This part holds a battery pack between two aluminium plates, 20 mm apart, in a walking robot; 50 a year. From the centre of the lower plate's top, x forward, two cells (18.6 mm diameter, 69.5 mm long) lie along y at x = ±17, and a protection circuit, 4 × 38 × 18 mm, stands at x = −30. Brass posts, 6.4 mm across, stand at (−34.2, ±24.9) and must never touch the pack's wires. The 2 mm plate offers a 16 × 36 mm central opening and 2.9 mm screws from below, through 3.2 mm holes, at (0, ±24); 6 mm washers stand on it in pairs, 43 mm out and 5 mm either side of ±36°, ±108° and 180°. Each pair carries a servo's lug, 19 mm wide, which starts 40 mm out and 2 mm up. Screw heads, 5.6 mm across, stand on the plate at (±26.5, ±37.5), and a switch's tabs hang between the cells to 5.5 mm above it. One 2.7 mm wire crosses at y = −38, 15 mm up. The outgoing lead, two such wires, leaves toward 144°, 11 mm left of that radius, under a bar with two 2.2 mm screws 11 mm apart, 48 mm out; a pull on it must not reach the solder.

Cells, circuit, posts and wires each want their own shape, and fifty a year can't pay for a mould. So I print one piece in PA12, which also insulates.

The cells lie in troughs 19.4 mm wide and 70.3 mm long. These are open underneath, so foam on the plate can bear on the cells directly. The circuit pushes 17 mm deep into a pocket with 0.2 mm of play and a 1.1 mm wall between it and the cell.

A sleeve with a 7.2 mm bore rises 19.6 mm round each of the two rear posts, so even a chafed wire meets plastic. A slotted clip holds the crossing wire. The outgoing lead lies in a groove 2.2 mm deep. Its wires are 2.7 mm thick, so the bar squeezes them by about a fifth and takes the pull.

A hollow lip, 0.4 mm clear all round, guides the tray into the plate's opening. The two screws, with 0.15 mm of play a side in their 3.2 mm holes, locate it and hold it down. Round cut-outs clear the washers.

CAD program (build123d, mm):

```python
"""Cell tray. Two open-bottomed troughs with end stops, a deep pocket for the protection circuit, a sleeve round each rear post,
a clip for the minus wire and a seat for the pack's lead; its lip drops into the main plate's opening"""

import math
from build123d import *

LEGS = ("front", "right", "rear right", "rear left", "left")
LEG_STEP = 360 / len(LEGS)
LEG_ANGLES = [LEG_STEP * (k - 0.5) for k in range(len(LEGS))]  # from x, forward
HIP_RADIUS = 78  # centre to swing axis
THIGH_LENGTH = 70  # lift axis to knee axis
LUG_X = (-THIGH_LENGTH / 2, 14.5)
LUG_Y = 5
PILOT_CHAMFER = 0.3
PLATE_T = 2
SPACER_D = 6
WELL, WELL_R = (16, 36), 3  # the plate's opening for the cell tray's lip
BODY_POST_RADIUS = 42.3
BODY_POST_H = 20
CELL_X = 17
TROUGH_D, TROUGH_L = 19.4, 70.3  # takes a cell up to 19 x 70; the pads clamp a shorter one
GUARD, GUARD_X = (4, 38, 18), -30  # the pack's protection circuit in its sleeve
POCKET_PLAY, POCKET_FLOOR, POCKET_H = 0.2, 1, 18  # the protection circuit is a push fit in its pocket
SLEEVE_BORE, SLEEVE_D, SLEEVE_H = 7.2, 9.4, 19.6  # insulates each of the two posts that the pack's wires pass
PLUS_Z, MINUS_Z, MINUS_Y, MINUS_CLIP = 11.5, 15, -38, 4  # the cells' wires over the main plate, and the clip of the long one
CLAMP_AT, CLAMP_H, CLAMP_GROOVE = (48, 11), 7.5, (6, 2.2)  # seat of the pack's lead; its groove is a fifth shallower than the wires
CLAMP_PITCH = 11
CLAMP_W = 5.6
CLAMP_PILOT = 1.7
TRAY_FRAME, TRAY_WINGS, TRAY_SPINE = (56, 73.2, 1.6, 9), (56, 54, 6, 1.5), (28, 73.2, 8, 1.5)  # width, length, height, corner
TRAY_PLAY, TRAY_WALL, TRAY_LEAD_IN = 0.4, 1.4, 0.4
TRAY_SCREW_Y = 24
TRAY_PILOT = 2.3
PAD = (8, 56, 1)  # foam under and over each cell, squeezed by a third
POWER_BAY = 2 * LEG_STEP
CELL_WIRE_D, CELL_WIRE_PITCH = 2.7, 3  # 14 AWG in silicone, for all servos at stall
ON_FLOOR = (Align.CENTER, Align.CENTER, Align.MIN)


def polar(radius, angle):
    return radius * math.cos(math.radians(angle)), radius * math.sin(math.radians(angle))


LUG_HOLES = [(x, y) for x in LUG_X for y in (-LUG_Y, LUG_Y)]
TRAY_SCREWS = [(0, -TRAY_SCREW_Y), (0, TRAY_SCREW_Y)]
LUG_SCREWS = [tuple((Rot(0, 0, a) * Pos(HIP_RADIUS + x, y)).position)[:2] for a in LEG_ANGLES for x, y in LUG_HOLES]
CLAMP = Rot(0, 0, POWER_BAY) * Pos(*CLAMP_AT)  # on the main plate; x is along the pack's lead
CLAMP_SCREWS = [(0, -CLAMP_PITCH / 2), (0, CLAMP_PITCH / 2)]
CLAMP_REACH = (CLAMP.position.X - GUARD_X) / polar(1, POWER_BAY)[0]  # back along the lead, to the middle of the protection circuit
SLEEVE_X, SLEEVE_Y = polar(BODY_POST_RADIUS, POWER_BAY)
SLEEVES = [(SLEEVE_X, -SLEEVE_Y), (SLEEVE_X, SLEEVE_Y)]

lip = [size - 2 * TRAY_PLAY for size in WELL]
pocket = [size + 2 * POCKET_PLAY for size in GUARD[:2]]
groove_z = CLAMP_H - CLAMP_GROOVE[1]
with BuildPart() as tray:
    for width, length, height, corner in (TRAY_FRAME, TRAY_WINGS, TRAY_SPINE):
        with BuildSketch():
            RectangleRounded(width, length, corner)
        extrude(amount=height)
    with BuildSketch():
        with Locations((GUARD_X, 0)):
            RectangleRounded(*[size + 2 * TRAY_WALL for size in pocket], TRAY_WALL)
        with Locations((0, MINUS_Y)):
            Rectangle(MINUS_CLIP, CELL_WIRE_D + 2 * TRAY_WALL)
    extrude(amount=POCKET_H)
    with Locations(*SLEEVES):
        Cylinder(SLEEVE_D / 2, SLEEVE_H, align=ON_FLOOR)
    with BuildSketch():  # a web ties both sleeves to the trough, and the lead's seat to its sleeve
        with Locations((SLEEVE_X, 0)):
            Rectangle(-CELL_X - SLEEVE_X, 2 * SLEEVE_Y + CLAMP_W, align=(Align.MIN, Align.CENTER))
        with Locations(CLAMP):
            SlotCenterToCenter(CLAMP_PITCH, CLAMP_W, rotation=90)
            Rectangle(CLAMP_REACH, CLAMP_GROOVE[0] + 2 * TRAY_WALL, align=(Align.MAX, Align.CENTER))
            Rectangle(CLAMP_REACH, CLAMP_AT[1] - CLAMP_W / 2, align=Align.MAX)
    extrude(amount=CLAMP_H)
    with BuildSketch():
        RectangleRounded(*lip, WELL_R)
    extrude(amount=-PLATE_T)
    chamfer(tray.edges().group_by(Axis.Z)[0], TRAY_LEAD_IN)
    with BuildSketch():
        RectangleRounded(lip[0] - 2 * TRAY_WALL, lip[1] - 2 * TRAY_WALL, WELL_R - TRAY_WALL)
    extrude(amount=TRAY_SPINE[2], both=True, mode=Mode.SUBTRACT)
    with Locations((GUARD_X, 0, POCKET_FLOOR)):
        Box(*pocket, GUARD[2], align=ON_FLOOR, mode=Mode.SUBTRACT)
    chamfer([e for face in tray.faces().filter_by_position(Axis.Z, POCKET_H, SLEEVE_H) for wire in face.inner_wires() for e in wire.edges()], TRAY_LEAD_IN)
    with Locations(*SLEEVES):
        Hole(SLEEVE_BORE / 2)
        Cone(SLEEVE_BORE / 2 + PILOT_CHAMFER, SLEEVE_BORE / 2, PILOT_CHAMFER, align=ON_FLOOR, mode=Mode.SUBTRACT)
    with Locations((GUARD_X - GUARD[0] / 4, 0, PLUS_Z - CELL_WIRE_PITCH / 2)):  # the cells' wires leave both ends of the pocket
        with GridLocations(0, pocket[1] + TRAY_WALL, 1, 2):
            Box(2 * GUARD[0], TRAY_WALL + 2 * POCKET_PLAY, POCKET_H, align=(Align.MIN, Align.CENTER, Align.MIN), mode=Mode.SUBTRACT)
    with Locations((0, MINUS_Y, MINUS_Z - CELL_WIRE_D / 2)):
        Box(MINUS_CLIP, CELL_WIRE_D, POCKET_H, align=ON_FLOOR, mode=Mode.SUBTRACT)
    with Locations(CLAMP):
        with Locations((-CLAMP_REACH, 0, groove_z)):
            Box(2 * CLAMP_REACH, CLAMP_GROOVE[0], POCKET_H, align=(Align.MIN, Align.CENTER, Align.MIN), mode=Mode.SUBTRACT)
        with Locations(*CLAMP_SCREWS):
            Hole(CLAMP_PILOT / 2)
    with Locations(*[Location((x, 0, BODY_POST_H / 2), (90, 0, 0)) for x in (-CELL_X, CELL_X)]):
        Cylinder(TROUGH_D / 2, TROUGH_L, mode=Mode.SUBTRACT)
        Box(TROUGH_D, BODY_POST_H / 2, TROUGH_L, align=(Align.CENTER, Align.MIN, Align.CENTER), mode=Mode.SUBTRACT)
        Box(PAD[0] + 4 * TRAY_PLAY, BODY_POST_H, TROUGH_L, mode=Mode.SUBTRACT)
    with Locations(*TRAY_SCREWS):
        Hole(TRAY_PILOT / 2)
    with Locations(*LUG_SCREWS):  # clear of the hip servos' washers
        Hole((SPACER_D + TRAY_PLAY) / 2)

result = tray.part
```
